This is the frame of a two-handed blind-rivet tool. Datum: the tool axis, midway between the handle pivots; plus is toward the rivet.

1. Two handles, 20 mm steel tubes, turn on 7.35 mm pins 28.5 mm either side. The tubes reach 8 mm ahead of the pins and swing 3.7° to 45° outward from the rearward axis.
2. Each pin has 34.6 mm between head and clip.
3. Link eyes of 7 mm radius, 24 mm behind each pivot on the handle, must stay clear.
4. A nose sleeve with an M25x1.5 thread ends at +15 mm and can be screwed 5 mm deeper. Its lock nut seats at +39 mm.
5. A 17.4 mm spindle slides 15.6 mm along the axis and needs guiding.
6. A spring, 23 mm outside and 19.4 inside, presses at −23 mm.
7. Loads: 12 kN rearward from the sleeve, up to 7.4 kN at each pivot.
8. Low mass, outdoor use, 20,000 a year.

The frame has to join two pivots, a thread and a guide with little mass, and 20,000 a year pays for a die. I choose pressure die-cast aluminium A380, powder coated with the fits masked.

Each handle runs between two ears, so its pin is held on both sides. The ears are 6.5 mm thick with a 21 mm gap, which leaves the tube 0.5 mm a side. Bearing is 7,400/(2 × 6.5 × 7.35) = 77 MPa. The room between the ears opens to the rear and sides with 1° of draft, so slides can form it.

The front is tapped 32 mm deep. The sleeve engages 24 mm and can still go 5 mm further in. Behind the thread, a 17.5 mm bore guides the spindle over 20 mm. The boss round it ends 25 mm across, a full seat for the spring. A 31 mm collar at the front seats the lock nut.

The part in FreeCAD (millimetres):

```python
"""Body. The casting with the sleeve's thread, the spindle's guide and the pivot holes."""

import FreeCAD as App
import Part
from FreeCAD import Vector
from math import cos, radians, sin, tan

PIVOT_X = 28.5
PIVOT_HOLE = 7.5
BODY_T, PLATE_H = 34, 2
BODY_TOP, SHOULDER_Z, BOSS_END = 39, 35.5, -23
COLLAR_D, BOSS_D = 31, 25
RIB_X, RIB_W, RIB_ROOT_X, RIB_ROOT_W = 14, 8, 10, 22
EAR_R, EAR_LIFT, FLANK, SHOULDER_R = 11, 2, 39, 3
PLATE_R, PLATE_APEX_R, PLATE_FLANK = 8.5, 15, 45
LABEL_W, LABEL_H, LABEL_DEEP = 35, 20, 0.3
FORK_GAP, FORK_TOP, FORK_REACH, POCKET_TOP, BODY_WALL = 21, 14.5, 60, 31, 3.5
GUIDE_D, GUIDE_TOP, BODY_TAP, CAST_DRAFT = 17.5, -3, 32, 1
SLEEVE_THREAD = (25, 1.5)


def slope(angle):
    return tan(radians(angle))


def polygon(corners):
    """A closed wire through corners, given as (x, y, z)."""
    return Part.makePolygon([Vector(*corner) for corner in [*corners, corners[0]]])


def turn(profile):
    """Revolves a half section, given as (radius, z), about the z axis."""
    section = Part.Face(polygon([(r, 0, z) for r, z in profile]))
    return section.revolve(Vector(0, 0, 0), Vector(0, 0, 1), 360)


def mirrored(side):
    """A whole outline from its right half."""
    return [*side, *[(-corner[0], *corner[1:]) for corner in reversed(side)]]


def flank_x(z):
    """Half the body's width along its sloping flank."""
    return PIVOT_X + EAR_R / cos(radians(FLANK)) - (z - EAR_LIFT) * slope(FLANK)


def on_circle(circle, angle, y):
    """The point at an angle on a circle, given as (x, z, radius)."""
    x, z, r = circle
    return Vector(x + r * cos(radians(angle)), y, z + r * sin(radians(angle)))


def tapered(arcs, y, height, taper):
    """A solid that narrows from y towards the front.

    Its outline is a row of arcs, given as (circle, start, end), joined by tangent lines.
    """
    wires = []
    for depth in (0, height):
        inset = depth * slope(taper)
        points = [
            [on_circle((x, z, r - inset), angle, y - depth) for angle in (start, (start + end) / 2, end)]
            for (x, z, r), start, end in arcs
        ]
        edges = []
        for arc, following in zip(points, points[1:] + points[:1]):
            edges.append(Part.Arc(*arc).toShape())
            edges.append(Part.LineSegment(arc[2], following[0]).toShape())
        wires.append(Part.Wire(edges))
    return Part.makeLoft(wires, True, True)


def fork_room():
    """The room between the body's ears, open to the rear and to both sides."""
    y = -BODY_T / 2
    wall = [(flank_x(z) - BODY_WALL / cos(radians(FLANK)), y, z) for z in (FORK_TOP, POCKET_TOP)]
    draft = FORK_REACH * slope(CAST_DRAFT)
    gap = Part.Face(polygon([
        (-FORK_REACH, -FORK_GAP / 2 - draft, -FORK_REACH),
        (-FORK_REACH, FORK_GAP / 2 + draft, -FORK_REACH),
        (-FORK_REACH, FORK_GAP / 2 - draft, FORK_REACH),
        (-FORK_REACH, -FORK_GAP / 2 + draft, FORK_REACH),
    ])).extrude(Vector(2 * FORK_REACH, 0, 0))
    outline = polygon(mirrored([(FORK_REACH, y, -FORK_REACH), (FORK_REACH, y, FORK_TOP), *wall]))
    room = Part.Face(outline).extrude(Vector(0, BODY_T, 0)).common(gap)
    return room.makeFillet(1.5, [edge for edge in room.Edges if edge.CenterOfMass.z > FORK_TOP + 1])


def body_casting():
    rim, lean = BODY_T / 2 - PLATE_H, radians(PLATE_FLANK)
    apex = (PIVOT_X * cos(lean) + PLATE_R - PLATE_APEX_R) / sin(lean)

    ear, ear_left = (PIVOT_X, EAR_LIFT, EAR_R), (-PIVOT_X, EAR_LIFT, EAR_R)
    shoulder_z = SHOULDER_Z - SHOULDER_R
    shoulder_x = flank_x(shoulder_z) - SHOULDER_R / cos(radians(FLANK))
    shoulder = (shoulder_x, shoulder_z, SHOULDER_R)
    shoulder_left = (-shoulder_x, shoulder_z, SHOULDER_R)
    body = tapered([
        (ear, -90, FLANK),
        (shoulder, FLANK, 90),
        (shoulder_left, 90, 180 - FLANK),
        (ear_left, 180 - FLANK, 270),
    ], 0, rim, 1.5)
    front = min(body.Faces, key=lambda face: face.CenterOfMass.y)
    body = body.makeFillet(0.6, front.Edges)

    # raised face plate
    lobe, lobe_left = (PIVOT_X, 0, PLATE_R), (-PIVOT_X, 0, PLATE_R)
    top = (0, apex, PLATE_APEX_R)
    plate = tapered([
        (lobe, -90, PLATE_FLANK),
        (top, PLATE_FLANK, 180 - PLATE_FLANK),
        (lobe_left, 180 - PLATE_FLANK, 270),
    ], -(rim - 1), PLATE_H + 1, 5)

    # label field
    fields = []
    for depth in (0, LABEL_DEEP):
        inset = depth * slope(10)
        x, y = LABEL_W / 2 - inset, depth - BODY_T / 2
        fields.append(polygon(mirrored([(x, y, inset), (x, y, LABEL_H - inset)])))
    label = Part.makeLoft(fields, True, True)

    body = body.fuse(plate).cut(label)
    body = body.fuse(body.mirror(Vector(0, 0, 0), Vector(0, 1, 0))).cut(fork_room())

    # boss, hub and collar
    hub = turn([
        (0, BOSS_END), (BOSS_D / 2, BOSS_END), (BOSS_D / 2 + 1, 0), (BOSS_D / 2 + 1.5, FORK_TOP),
        (COLLAR_D / 2 - 0.3, FORK_TOP + 4), (COLLAR_D / 2, POCKET_TOP), (COLLAR_D / 2, BODY_TOP), (0, BODY_TOP),
    ])

    # ribs on the boss
    rib_h = FORK_TOP + 4 - BOSS_END
    foot = polygon(mirrored([
        (RIB_ROOT_X, -RIB_ROOT_W / 2, BOSS_END), (RIB_X, -RIB_W / 2, BOSS_END),
        (RIB_X, RIB_W / 2, BOSS_END), (RIB_ROOT_X, RIB_ROOT_W / 2, BOSS_END),
    ]))
    head = foot.makeOffset2D(rib_h * slope(CAST_DRAFT), 2).Wires[0].translated(Vector(0, 0, rib_h))
    ribs = Part.makeLoft([foot, head], True, True)
    return body.fuse(hub).fuse(ribs)


d, pitch = SLEEVE_THREAD
bore = turn([
    (0, BOSS_END), (GUIDE_D / 2, BOSS_END), (GUIDE_D / 2, GUIDE_TOP), ((d - pitch) / 2, GUIDE_TOP),
    ((d - pitch) / 2, BODY_TOP - BODY_TAP), (d / 2, BODY_TOP - BODY_TAP), (d / 2, BODY_TOP), (0, BODY_TOP),
])
pivots = [
    Part.makeCylinder(PIVOT_HOLE / 2, 2 * BODY_T, Vector(x, -BODY_T, 0), Vector(0, 1, 0))
    for x in (-PIVOT_X, PIVOT_X)
]

result = body_casting().cut(bore).cut(pivots[0]).cut(pivots[1]).removeSplitter()
Part.show(result)
```
